Design the body of a laboratory hotplate stirrer, 20,000 a year, at most 360 x 200 mm, that carries a 160 mm square hotplate under 100 N and keeps boil-over off the electrics; its supports may reach 130 °C. Measured from the plate's middle and the bench, four 15 mm posts at (±52, ±52) creep 0.6 mm outward when hot and rest 22 mm flanges at height 66, an earth post stands at (0, 52), a rotor sweeping 62 mm turns at the centre, 5.5 mm sensors with wider plugs pass at (44, 0) and (42, 15), and a 20 x 11 mm live terminal block ends at (-58, 0), height 67, while its two live tabs reach on down to 48. A sloping front panel takes a 62 x 30 mm display, two 3 mm lamps and two encoders with 7 mm bushes, 46 mm apart; the rear, at height 26.5, takes a 32 x 27.5 mm inlet, a 22 x 19.4 mm switch and a 12 mm socket, with a 13 x 17 mm threaded insert for a stand rod at (65, 114). Screws from below hold the mains board at (±63, -82) and (±63, -30), height 47, the motor's bracket at (35.5, -20.5) and (-35.5, 20.5), height 51.2, the control board 9 mm under the panel's face, and a bottom cover at (±72, -158), height 34, and (±72, 78), height 42.

Supports near 130 °C, mains inside and 20,000 a year point to injection-moulded, flame-retardant PBT with 30% glass. Walls are 2.5 mm with 1.5° of draft, and the shell is open below so that the core draws straight out.

The deck lies at 62 mm. Collars 4 mm high lift the post flanges to 66 mm, and their slots, 17 x 15.6 mm, point outward from the middle, so a 15 mm post can creep 0.6 mm without straining the plastic. The earth post's collar is 0.5 mm lower and carries nothing.

A 3.5 mm rim turns spills away, four 14 mm gaps drain what gets inside, and no collar is lower than the rim. The rotor's collar is 12 mm high, and the one round the live terminals 7 mm, so it overlaps their block.

The panel slopes at 25°, with a channel behind it that drains sideways. Slides form the rear ports and the 0.8 mm deep fields in both sides of the console. The four control-board pilot holes stand square to the slope, at 25° to the mould's pull, so they are drilled afterwards.

The console's sides are closed. No part needs an opening there, and even a 6 mm hole, at y = -129.5 and height 39.5, would let what runs down the side in to the electrics.

CAD program (build123d, mm):

```python
"""Housing."""

import math
from functools import cache
from build123d import *

UP = (Align.CENTER, Align.CENTER, Align.MIN)
DOWN = (Align.CENTER, Align.CENTER, Align.MAX)
FLIP = Rot(0, 180, 0)
WALL, DRAFT = 2.5, 1.5
BLEND_R, ROOT_R = WALL / 2, 0.7  # where walls meet, and at the foot of the deck, the rim and the collars
BASE, LEDGE, DECK = 8, 45.5, 62  # heights above the bench
HALF_W, NOSE, BOW, BACK, CORNER_R = 90, -199.5, 6.5, 108, 13
RIDGE_Y, RIDGE_Z, SLOPE, CHANNEL_Y, BROW_R = -119, 72, 25, -97, 55
DECK_HALF, DECK_FRONT, DECK_BACK, DECK_SLOPE = 86.5, -94.5, 100, 20
RIM_HALF, RIM_R, RIM_H = 72, 33, 3.5
CHEEK_FRONT, CHEEK_KNEE, CHEEK_TIP, CHEEK_BACK, CHEEK_DEEP = -160.5, 27, (-119.5, 47), -109.5, 0.8
LUG, LUG_R, LUG_TOP = (65, 114), 9.5, LEDGE
DRAIN_W, DRAIN_PITCH = 14, 40  # gaps in both sides of the rim
RIB_YS, RIB_T, RIB_DEEP = (-170, -70, 10, 80), 1.5, 5  # they stand on the cover
PILOT = 2.5
BOSS_D = 6.5
CASE_BOSSES = [(s * 72, y, z) for y, z in ((-158, 34), (78, 42)) for s in (-1, 1)]
CASE_PILOT = 3
CASE_BOSS_D = 7.5
PANEL = Plane((0, RIDGE_Y, RIDGE_Z), x_dir=(1, 0, 0), z_dir=(0, -math.sin(math.radians(SLOPE)), math.cos(math.radians(SLOPE))))
OVERLAY_HALF, OVERLAY_TOP, OVERLAY_FOOT, OVERLAY_BOW, OVERLAY_T = 66, -7.5, -80.5, 5.5, 0.25
WINDOW, WINDOW_Y, WINDOW_LAP, PANE_T = (57, 24.5), -31, 5, 1
LAMPS, LAMP_HOLE = [(-44.5, -20), (-44.5, -39.5)], 3.4
PANE_LEFT, PANE_RIGHT = LAMPS[0][0] - LAMP_HOLE / 2 - WINDOW_LAP, WINDOW[0] / 2 + WINDOW_LAP  # the pane seals the lamp holes too
PANE, PANE_X = (PANE_RIGHT - PANE_LEFT, WINDOW[1] + 2 * WINDOW_LAP), (PANE_LEFT + PANE_RIGHT) / 2
KNOBS = [(-23, -65), (23, -65)]
BUSH_HOLE = 7.5
PORT_Z, PORT_WALL, PORT_FIELD, PORT_FIELD_X = 26.5, 2, (112, 33), 12
INLET_X, SWITCH_X, SOCKET_X = 47, 4, -30
INLET_CUT, SWITCH_CUT, SOCKET_D, SOCKET_FLATS = (32, 27.5), (22, 19.4), 12, 11
REAR = Plane((0, BACK - (PORT_Z - BASE) * math.tan(math.radians(DRAFT)) - WALL + PORT_WALL, PORT_Z), x_dir=(-1, 0, 0),
             z_dir=(0, math.cos(math.radians(DRAFT)), math.sin(math.radians(DRAFT))))
INSERT_D = 13
INSERT_L = 17
INSERT_PROUD = 0.2
INSERT_FLANGE = (15.5, 1.5)
INSERT_HOLE = INSERT_D - 0.04  # the diamond knurl rises 0.2 a side over INSERT_D, and is drawn plain
LUG_CORE_R, LUG_CORE_H = 7, LUG_TOP - INSERT_L - BASE  # open right through
TOP = 105
POST = 52
POSTS = [(sx * POST, sy * POST) for sx in (-1, 1) for sy in (-1, 1)]
EARTH = (0, POST)
SENSORS = [(44, 0), (42, 15)]
TERMINAL = (-58, 0)
SPACER_HUB_D = 15
SPACER_FLANGE = (22, 1.5)
POST_SLOT = (SPACER_HUB_D + 2, SPACER_HUB_D + 0.6)  # the hot plate grows 0.6 along each slot
BUSH_NECK = (20, 11)
SENSOR_HOLE = 8.5
WELL_D, WELL_H, POST_H, COLLAR_H = 66, 12, 4, 7  # no collar is lower than the rim
GATE_POST, GATE_POST_D = (0, -WELL_D / 2 - 2.2), 4  # on the front of the well, it leads the melt from the sprue down to the deck
UNDER_DECK = DECK - WALL


def hole(at, length, width=None, turn=90):
    return at, length, width or length, turn


COLLARS = [(hole((0, 0), WELL_D), WELL_H), *[(hole((x, y), *POST_SLOT, math.copysign(45, x * y)), POST_H) for x, y in POSTS],
           (hole(EARTH, SPACER_FLANGE[0] - 1), POST_H - 0.5), *[(hole(p, SENSOR_HOLE), POST_H) for p in SENSORS],
           (hole(TERMINAL, *[v + 4 for v in BUSH_NECK]), COLLAR_H)]  # on the deck: opening, height
MOTOR_Z = 50
DRIVE = Pos(0, 0, MOTOR_Z) * Rot(0, 0, -30)  # the bracket passes between the sensors, the terminals and the mains side of the board
BRACKET_T = 1.2
BRACKET_SCREWS = [(-41, 0), (41, 0)]
CONTROL_SCREWS = [(s * 55, y) for y in (-15, -65) for s in (-1, 1)]
CONTROL_PILOT = 1.8
CONTROL_PILOT_L = 5.5
CONTROL_BOSS = (7, 4.3)
POWER_Y = -56
POWER_Z = 47
POWER_SCREWS = [(sx * 63, sy * 26) for sx in (-1, 1) for sy in (-1, 1)]
ENCODER_H = 6.5
CONTROL_SINK = WALL + ENCODER_H


def on_panel(x, y, z):
    return PANEL.location * Pos(x, y, z)


def openings(holes, grow=0):
    """Round and oblong holes as one sketch."""
    with BuildSketch() as sketch:
        for at, length, width, turn in holes:
            with Locations(at):
                if length > width:
                    SlotOverall(length + 2 * grow, width + 2 * grow, rotation=turn)
                else:
                    Circle(width / 2 + grow)
    return sketch.sketch


def plan(inset):
    """The housing's outline at its lower edge."""
    x, front = HALF_W - inset, NOSE + inset
    with BuildSketch() as outline:
        with BuildLine():
            Polyline((x, front + BOW), (x, BACK - inset), (-x, BACK - inset), (-x, front + BOW))
            ThreePointArc((-x, front + BOW), (0, front), (x, front + BOW))
        make_face()
        fillet(outline.vertices(), CORNER_R - inset)
    return outline.sketch


@cache
def form(inset):
    """Console, channel and deck as one solid: the outside, or the room that lies inset within it."""
    with BuildPart() as deck:
        with BuildSketch(Plane.XY.offset(LEDGE - inset)) as foot:
            with Locations((0, (DECK_FRONT + DECK_BACK) / 2)):
                shrink = inset * math.tan(math.radians(45 - DECK_SLOPE / 2))
                Rectangle(2 * (DECK_HALF - shrink), DECK_BACK - DECK_FRONT - 2 * shrink)
            fillet(foot.vertices().group_by(Axis.Y)[-1], 16 - shrink)
            fillet(foot.vertices().group_by(Axis.Y)[0], 10 - shrink)
        extrude(amount=DECK - LEDGE, taper=DECK_SLOPE)
        fillet(deck.edges().group_by(Axis.Z)[-1], 3.5 - inset)
    with BuildPart() as body:
        with BuildSketch(Plane.XY.offset(BASE)):
            add(plan(inset))
        extrude(amount=RIDGE_Z, taper=DRAFT)
        split(bisect_by=PANEL.offset(-inset), keep=Keep.BOTTOM)
        slope = body.faces().sort_by(Axis(PANEL.origin, PANEL.z_dir))[-1]
        fillet(slope.edges().sort_by(Axis.Z)[:-1], 4 - inset)
        with BuildSketch(Plane.YZ):  # the brow behind the console, and the ledge
            with BuildLine():
                RadiusArc((RIDGE_Y, RIDGE_Z), (CHANNEL_Y, LEDGE), BROW_R)
                Polyline((CHANNEL_Y, LEDGE), (2 * BACK, LEDGE), (2 * BACK, TOP), (RIDGE_Y - 20, TOP), (RIDGE_Y - 20, RIDGE_Z + 12), (RIDGE_Y, RIDGE_Z))
            make_face()
            if inset:
                offset(amount=inset, kind=Kind.INTERSECTION)
        extrude(amount=2 * HALF_W, both=True, mode=Mode.SUBTRACT)
        fillet(body.edges().sort_by_distance((0, CHANNEL_Y, LEDGE))[0], BLEND_R)
        brow, channel, ledge = (body.faces().sort_by_distance(p)[0] for p in ((0, CHANNEL_Y - 5, DECK - 5), (0, CHANNEL_Y, LEDGE), (0, 0, LEDGE)))
        edges = brow.edges() + channel.edges() + ledge.edges()
        fillet([e for e in edges if edges.count(e) == 1], BLEND_R)
        add(deck.part)
        if not inset:
            fillet(body.faces().sort_by_distance((0, BACK - 2 * WALL, LEDGE))[0].inner_wires()[0].edges(), ROOT_R)
    return body.part


def overlay_outline(grow=0):
    x, foot = OVERLAY_HALF + grow, OVERLAY_FOOT - grow
    with BuildSketch() as outline:
        with BuildLine():
            Polyline((x, foot + OVERLAY_BOW), (x, OVERLAY_TOP + grow), (-x, OVERLAY_TOP + grow), (-x, foot + OVERLAY_BOW))
            ThreePointArc((-x, foot + OVERLAY_BOW), (0, foot), (x, foot + OVERLAY_BOW))
        make_face()
        fillet(outline.vertices().group_by(Axis.Y)[0], 12 + grow)
        fillet(outline.vertices().group_by(Axis.Y)[-1], 7 + grow)
    return outline.sketch


def boss(outside, pilot, length):
    """A drafted screw boss that rises from its free end at z = 0, cored down to the wall."""
    with BuildPart() as post:
        Cone(outside / 2, outside / 2 + length / 60, length, align=UP)
        Cone(pilot / 2, pilot / 2 - length / 110, length, align=UP, mode=Mode.SUBTRACT)
    return post.part


def socket_section(play=0):
    """The probe socket's thread, with the two flats that keep it from turning."""
    with BuildSketch() as section:
        Circle((SOCKET_D + play) / 2)
        Rectangle(SOCKET_FLATS + play, 2 * SOCKET_D, mode=Mode.INTERSECT)
    return section.sketch


@cache
def cheek():
    """The shallow field in the console's right side."""
    with BuildPart() as field:
        with BuildSketch(Plane.YZ.offset(HALF_W - 2 * WALL)):
            with BuildLine():
                Polyline((CHEEK_BACK, CHEEK_KNEE - 8), (CHEEK_BACK, BASE), (CHEEK_FRONT, BASE), (CHEEK_FRONT, CHEEK_KNEE - 2))
                TangentArc((CHEEK_FRONT, CHEEK_KNEE - 2), (CHEEK_FRONT + 3.5, CHEEK_KNEE + 3.5), tangent=(0, 1))
                RadiusArc((CHEEK_FRONT + 3.5, CHEEK_KNEE + 3.5), CHEEK_TIP, 250)
                TangentArc((CHEEK_BACK, CHEEK_KNEE - 8), CHEEK_TIP, tangent=(0, 1))
            make_face()
        extrude(amount=4 * WALL, dir=(1, 0, 0))
        split(bisect_by=Plane((HALF_W - CHEEK_DEEP, 0, BASE), z_dir=(1, 0, math.tan(math.radians(DRAFT)))))
    return field.part


@cache
def housing_moulding():
    """The housing before its slanted pilot holes are drilled."""
    with BuildPart() as inside:
        for p in CONTROL_SCREWS:
            x, y, z = on_panel(*p, -CONTROL_SINK).position
            with BuildSketch(Plane.XY.offset(z - WALL)), Locations((x, y - 1.2)):
                SlotOverall(*CONTROL_BOSS, rotation=90)
            extrude(amount=15, taper=-0.6)
        split(bisect_by=PANEL.offset(-CONTROL_SINK))
        with Locations(*[(x, y, z) for x, y, z in CASE_BOSSES]):
            add(boss(CASE_BOSS_D, CASE_PILOT, 30))
        with Locations(*[Pos(x, y + POWER_Y, POWER_Z) for x, y in POWER_SCREWS], *[DRIVE * Pos(*p, BRACKET_T) for p in BRACKET_SCREWS]):
            add(boss(BOSS_D, PILOT, 20))
        with BuildSketch(Plane.XY.offset(BASE + WALL)):
            with Locations(*[(s * (HALF_W - WALL), y) for s in (-1, 1) for y in RIB_YS]):
                Rectangle(2 * RIB_DEEP, RIB_T - 0.5)
        extrude(amount=DECK - BASE, taper=-0.5)
        add(form(WALL / 2), mode=Mode.INTERSECT)
    with BuildPart() as housing:
        add(form(0))
        with Locations((*LUG, BASE)):  # lug for the stand rod
            Cone(LUG_R + 0.7, LUG_R, LUG_TOP - BASE, align=UP)
        add(form(WALL), mode=Mode.SUBTRACT)
        add(inside.part)
        with Locations((*LUG, LUG_TOP)):
            Cylinder(INSERT_HOLE / 2, INSERT_L, align=DOWN, mode=Mode.SUBTRACT)
            Cylinder(INSERT_FLANGE[0] / 2 + 0.15, INSERT_FLANGE[1] - INSERT_PROUD, align=DOWN, mode=Mode.SUBTRACT)
        with Locations((*LUG, BASE)):
            Cone(LUG_CORE_R, LUG_CORE_R - 0.2, LUG_CORE_H, align=UP, mode=Mode.SUBTRACT)

        with BuildSketch(Plane.XY.offset(DECK)):  # the rim turns spills away
            RectangleRounded(2 * RIM_HALF, 2 * RIM_HALF, RIM_R)
        extrude(amount=RIM_H, taper=5)
        with BuildSketch(Plane.XY.offset(DECK + RIM_H)):
            RectangleRounded(2 * RIM_HALF - 4, 2 * RIM_HALF - 4, RIM_R - 2)
        extrude(amount=-RIM_H, taper=5, mode=Mode.SUBTRACT)
        with Locations((*GATE_POST, DECK)):
            Cone(GATE_POST_D / 2 + 0.3, GATE_POST_D / 2, WELL_H, align=UP)
        for opening, high in COLLARS:
            for grow, taper, mode in ((2.4, 1.5, Mode.ADD), (high / 50, 0.7, Mode.SUBTRACT)):
                with BuildSketch(Plane.XY.offset(UNDER_DECK)):
                    add(openings([opening], grow))
                extrude(amount=WALL + high, taper=taper, mode=mode)
        fillet([e for e in housing.edges().filter_by_position(Axis.Z, DECK - 0.01, DECK + 0.01) if e.is_interior], ROOT_R)
        with BuildSketch(Plane.XY.offset(DECK + RIM_H)), GridLocations(2 * RIM_HALF, DRAIN_PITCH, 2, 2):
            Rectangle(8, DRAIN_W)
        extrude(amount=-RIM_H, taper=5, mode=Mode.SUBTRACT)

        with BuildSketch(PANEL):
            add(overlay_outline(0.3))
        extrude(amount=OVERLAY_T / PANEL.z_dir.Z, dir=(0, 0, -1), mode=Mode.SUBTRACT)
        for x, (wide, high), deep in ((PANE_X, PANE, OVERLAY_T + PANE_T), (0, WINDOW, WALL)):  # the pane's seat and the opening in it
            drift = deep * math.tan(math.radians(SLOPE))  # their sides run along the mould's pull
            with BuildSketch(PANEL), Locations((x, WINDOW_Y + drift / 2)):
                RectangleRounded(wide + 0.8, high + 0.8 + drift, 1)
            extrude(amount=math.hypot(deep, drift), dir=(0, 0, -1), mode=Mode.SUBTRACT)
        for places, d in ((LAMPS, LAMP_HOLE + 1.6), (KNOBS, BUSH_HOLE)):
            with Locations(*[on_panel(*p, -(WALL + OVERLAY_T) / 2).position for p in places]):
                Cylinder(d / 2, 4 * WALL, mode=Mode.SUBTRACT)

        add([cheek(), cheek().mirror(Plane.YZ)], mode=Mode.SUBTRACT)
        with BuildSketch(REAR):
            with Locations((PORT_FIELD_X, 0)):
                RectangleRounded(*PORT_FIELD, 3)
        extrude(amount=WALL, dir=(0, 1, 0), mode=Mode.SUBTRACT)
        with BuildSketch(REAR):
            with Locations((INLET_X, 0)):
                RectangleRounded(*INLET_CUT, 1.5)
            with Locations((SWITCH_X, 0)):
                Rectangle(*SWITCH_CUT)
            with Locations((SOCKET_X, 0)):
                add(socket_section(0.2))
        extrude(amount=WALL, dir=(0, -1, 0), mode=Mode.SUBTRACT)
    return housing.part


with BuildPart() as housing:
    add(housing_moulding())
    with Locations(*[on_panel(*p, -CONTROL_SINK) * FLIP for p in CONTROL_SCREWS]):
        Cylinder(CONTROL_PILOT / 2, CONTROL_PILOT_L, align=DOWN, mode=Mode.SUBTRACT)
        with Locations((0, 0, -CONTROL_PILOT_L)):
            Cone(0, CONTROL_PILOT / 2, 0.3 * CONTROL_PILOT, align=DOWN, mode=Mode.SUBTRACT)

result = housing.part
```
